Design the cover for the mains terminal box on the side of a bench vacuum pump: it keeps fingers off 220 V terminals, and a technician removes it with a screwdriver to change the cord or capacitor. The box's open rim measures 92.8 × 66.8 mm outside, with 4.4 mm corners and walls that lean in by 1° below it; level with the rim, on the centreline across the width, two bosses stand 29 mm either side of the middle, with 2.3 mm pilot holes 9 mm deep for 2.9 × 9.5 mm tapping screws. The contents end 1.5 mm below the rim, a cable gland on the outside of one end wall leaves 3.8 mm free below the rim, the only load is handling, and the yearly need is 20,000 for indoor use at 5 to 40 °C.

A cover over mains terminals must leave no straight way in at its joint, and its plastic must not feed a fire. I make it a shallow tray in PC-ABS V0, a flame-retardant grade.

The 2.5 mm panel lies flat on the rim. It has no ribs inside, because the contents come within 1.5 mm. A skirt reaches 3 mm down outside the box, covers the joint and stiffens the panel's edge, which matters at the ends, about 46 mm from the screws. A skirt of 4 mm would meet the cable gland.

The skirt is 1.9 mm thick and clears the box by 0.23 mm a side at the rim, so the lid drops on by hand and is centred before the screws go in. Their two holes are 3.3 mm outside and 3.2 mm inside. Through the panel, each screw still has 7 mm in its boss.

At 20,000 a year an injection mould pays. The skirt widens by 1° toward its open edge to release the core, and the holes lie along the mould's opening, so no slides are needed.

The part in OpenSCAD (millimetres):

```openscad
// Box lid, drawn upside down: its outer face lies on z = 0, the box's rim meets it at z = 2.5, and the skirt points up.

$fn = 96;

BOX_L = 92;
BOX_W = 66;
BOX_R = 4;
BOX_T = 2.5;
LID_SCREWS = [[0, -29], [0, 29]];
LID_SKIRT = 3;
LID_ROOM = 0.65;
LID_FILLET = 2;
GUARD_CLEAR = 3.2;
DRAFT = 1;
eps = 0.01;

// A round hole that narrows upward by its draft.
module peg(at, d, length, draft) {
    slope = tan(draft);
    translate([at[0], at[1], -eps])
        cylinder(h = length + 2 * eps,
                 r1 = d / 2 + eps * slope,
                 r2 = d / 2 - (length + eps) * slope);
}

// Half section of a corner, with its bottom edge rounded by fillet.
module corner_profile(r, height, fillet) {
    slope = tan(DRAFT);
    steps = 24;
    centre = r + fillet * slope - fillet / cos(DRAFT);
    edge = fillet > 0
        ? [for (i = [0 : steps])
            let (a = -90 + i * (90 - DRAFT) / steps)
            [centre + fillet * cos(a), fillet + fillet * sin(a)]]
        : [[r, 0]];
    polygon(concat([[0, 0]], edge, [[r + height * slope, height], [0, height]]));
}

// The terminal box's plan, widening by 1 degree upward, toward the skirt's open edge; a negative inset enlarges it.
module box_shape(inset, start, height, fillet = 0) {
    translate([0, 0, start])
        hull()
            for (x = [-1, 1], y = [-1, 1])
                translate([x * (BOX_L / 2 - BOX_R), y * (BOX_W / 2 - BOX_R), 0])
                    rotate_extrude()
                        corner_profile(BOX_R - inset, height, fillet);
}

difference() {
    box_shape(-BOX_T, 0, BOX_T + LID_SKIRT, LID_FILLET);
    box_shape(-LID_ROOM, BOX_T, LID_SKIRT + eps);
    for (at = LID_SCREWS)
        peg(at, GUARD_CLEAR + 0.1, BOX_T, DRAFT);
}
```
